The live contacts of a 32 A socket are slit brass sleeves with four fingers that grip a 6 mm pin. Brass relaxes when it stays warm, so something must keep pressing the fingers inward over years of use.

Its seat is a groove round the fingers, 3.2 mm wide, with a floor 7.8 mm across, in a sleeve of 8.4 mm. The groove's middle lies 4 mm from the sleeve's mouth. The sleeve stands in an insulating tube with a 10 mm bore, and the part must not touch it when a pin spreads the fingers by 0.1 mm each. It is fitted by hand over the mouth before the sleeve goes into the tube, and must not come off afterwards. Outdoor air, −25 to +40 °C plus the contact's own heat. 100,000 a year.

An open ring of flat 301 spring wire keeps its force where brass relaxes, and does not rust. It is coiled from wire, so there is almost no waste.

The section is 3 × 0.4 mm. The width fills the 3.2 mm groove with 0.2 mm to spare, so the ring cannot walk off the fingers. The thin section keeps the bending strain to some 0.6 to 0.7% while the ring is opened from its free 7.4 mm to 8.4 mm to pass the sleeve's mouth, which spring-hard 301 bears.

In the groove it covers 320°. The gap of 40° lets it open, and the long arc still reaches all four fingers. Seated, it measures 8.6 mm outside, which leaves 0.7 mm to the tube all round, well over the 0.1 mm that a pin adds.

The model shows the free ring, 7.4 mm inside. Coiled to 7.8 mm, just the size of the groove's floor, it would lie there without force and press on the fingers only once a pin spread them. The free ring takes 22.9 mm of wire, which leaves 1.6 mm between its ends; the groove holds it sprung open by 0.4 mm.

The model, in CadQuery:

```python
"""Live spring ring, free as it is coiled; its groove holds it sprung open."""

import cadquery as cq

PIN = 6
CLIP_T = 0.4
FINGER_WALL = 1.2
GROOVE_DEPTH = 0.3
CLIP_W = 3
CLIP_ARC = 320  # in the groove
CLIP_SPRUNG = 0.4  # how much wider across the ring is in the groove than free

seat_radius = PIN / 2 + FINGER_WALL - GROOVE_DEPTH + CLIP_T / 2
clip_radius = seat_radius - CLIP_SPRUNG / 2
free_arc = CLIP_ARC * seat_radius / clip_radius  # the same length of wire

clip = (
    cq.Workplane("XZ")
    .moveTo(clip_radius, 0)
    .rect(CLIP_T, CLIP_W)
    .revolve(free_arc, (0, 0, 0), (0, 1, 0))
)

result = clip
```
